Each end of a gas valve for chip-making tools seals on a metal gasket, drawn tight by a captive nut. This part is the sealing end. Positions run back from the tip of its sealing bead.

- **Gasket:** standard 1/4 in face seal. Bead on a 7.85 mm circle, 0.4 mm proud of a head 11.4 mm across; bore 4.6 mm.
- **Nut:** 20.6 mm long, 12.9 mm inside its thread, 9.1 mm back bore. It pulls on a shoulder at 4.8 mm, with its back face then at 7.9 mm. It also slides back to the valve body at 21.85 mm.
- **Valve body:** a 316L stub ends at 15.3 mm, 7.9 mm outside, 4.6 mm bore. The nut goes on before the parts are joined and must pass the joint afterwards.
- **Gas:** dry nitrogen, chlorine and hydrogen chloride, vacuum to 17 bar; no burst at 150 bar. Helium leakage 1e-9 mbar l/s at most; wetted Ra 0.25 µm or better.
- **Temperature:** -23 to 65 °C.
- **Quantity:** 16,000 a year.

The joint to the stub must be gas-tight and slim enough for the nut to pass. A butt weld does this, so the gland is 316L like the stub. It is turned from bar, with a reamed bore, then electropolished for the wetted finish.

- **Weld end:** thinned from 8.9 to 7.9 mm over 2 mm to match the stub. The weld has only 1.65 mm of wall to penetrate, and its bead has 0.6 mm a side under the nut's 9.1 mm bore. At 150 bar this thick wall sees 15 × (7.9² + 4.6²) / (7.9² - 4.6²) = 30 MPa at its bore, where annealed 316L yields at 170 MPa.
- **Tube:** 8.9 mm guides the nut with 0.1 mm a side. With the nut forward, 21.85 - 7.9 = 14 mm is free for the weld head.
- **Collar:** 12.65 mm across, it passes inside the nut's thread yet catches its back wall.
- **Bead:** rounded to 1.2 mm radius, so the nut's pull falls on a narrow ring of the gasket.

The part in FreeCAD (millimetres):

```python
"""Gland."""

import FreeCAD as App
import Part
from FreeCAD import Vector

EDGE = 0.3  # broken edge
BEAD_X, PORT_BORE = 35.3, 4.6  # the sealing bead's tip, from the valve's middle; bore
BEAD_D, BEAD_H, BEAD_R = 7.85, 0.4, 1.2
HEAD_D, HEAD_L, COLLAR_D, COLLAR_END, TUBE_D = 11.4, 3, 12.65, 4.8, 8.9
WELD_X, WELD_D, WELD_L = 20, 7.9, 2  # seam, from the valve's middle; gland and stub are thinned there to weld through and let the nut pass the weld bead
GLAND_L = BEAD_X - WELD_X
WELD_RAMP = (TUBE_D - WELD_D) / 2
WELD_END = [(WELD_D / 2, 0), (WELD_D / 2, WELD_L), (TUBE_D / 2, WELD_L + WELD_RAMP)]  # radius, way from the seam


def section(corners):
    """Half the section of a round piece, from corners (r, z)."""
    points = [Vector(r, 0, z) for r, z in corners]
    return Part.Face(Part.makePolygon(points + points[:1]))


GLAND_OUTSIDE = [*[(r, way - GLAND_L) for r, way in WELD_END], (TUBE_D / 2, -COLLAR_END), (COLLAR_D / 2 - EDGE, -COLLAR_END),
                 (COLLAR_D / 2, EDGE - COLLAR_END), (COLLAR_D / 2, -HEAD_L), (HEAD_D / 2, -HEAD_L),
                 (HEAD_D / 2, -BEAD_H - EDGE), (HEAD_D / 2 - EDGE, -BEAD_H)]

gland = section(GLAND_OUTSIDE + [(PORT_BORE / 2, -BEAD_H), (PORT_BORE / 2, -GLAND_L)]).revolve(
    Vector(0, 0, 0), Vector(0, 0, 1), 360)
bead = Part.makeTorus(BEAD_D / 2, BEAD_R, Vector(0, 0, -BEAD_R))
gland = gland.fuse(bead).removeSplitter()

result = gland
Part.show(result)
```
